- Guides a rudder's stainless shaft, 19.95 mm in diameter, in an aluminium seat.
- Datum: the seat's outer face. The bore is 25 mm and runs 8 to 10 mm deep, depending on the place.
- A rudder hub, 30 mm across, can bear on the bush end-on, and must not touch the aluminium.
- The smallest seat face is 42 mm wide on plates and 38 mm across on a tube. The hubs leave 3 mm for the bush outside the seat.
- Load: up to 1.2 kN across the shaft and 45 N along it.
- Motion: 35° each way at up to 15°/s, for months.
- It runs in sea water without grease or service.
- Three are needed a year.

Running wet, slowly and without grease points to a plastic. Acetal takes up little water and doesn't corrode against aluminium or stainless steel. Three pieces are quickly turned from bar.

With its flange the bush is 11 mm long, so 1.2 kN presses it with 1200/(20 x 11) = 5.5 MPa, modest for acetal at this speed. The body is 8 mm long, to suit the shallowest seat, and 25.1 mm across, a press of 0.1 mm. A 0.8 mm chamfer starts it.

Pressing closes the bore by about as much as the press. I therefore turn it to 20.25 mm, which leaves about 0.2 mm of play on the shaft for swelling and slight misalignment. The flange is 33.9 mm across and 3 mm thick. It covers the 30 mm hub fully and stays inside the 38 mm tube.

CAD program (OpenSCAD, mm):

```openscad
// Gudgeon bush.

$fn = 96;

BRACKET_PLATE = 8;
STOCK = 20;
PILOT = 34;
BUSH_COLLAR = 3;
GUDGEON_SEAT = 25;
BUSH_FLANGE = PILOT - 0.1;
// a bush's press closes its bore by about as much, and a neighbour traps its flange
TIGHT = 0.1;
BUSH_PLAY = 0.25;
SEAT_CHAMFER = 0.8;
BORE_CHAMFER = 0.5;

module half_section() {
    seat = (GUDGEON_SEAT + TIGHT) / 2;
    flange = BUSH_FLANGE / 2;
    bore = (STOCK + BUSH_PLAY) / 2;

    polygon([
        [seat - SEAT_CHAMFER, -BRACKET_PLATE],
        [seat, -BRACKET_PLATE + SEAT_CHAMFER],
        [seat, 0],
        [flange, 0],
        [flange, BUSH_COLLAR],
        [bore + BORE_CHAMFER, BUSH_COLLAR],
        [bore, BUSH_COLLAR - BORE_CHAMFER],
        [bore, -BRACKET_PLATE + BORE_CHAMFER],
        [bore + BORE_CHAMFER, -BRACKET_PLATE],
    ]);
}

rotate_extrude() half_section();
```
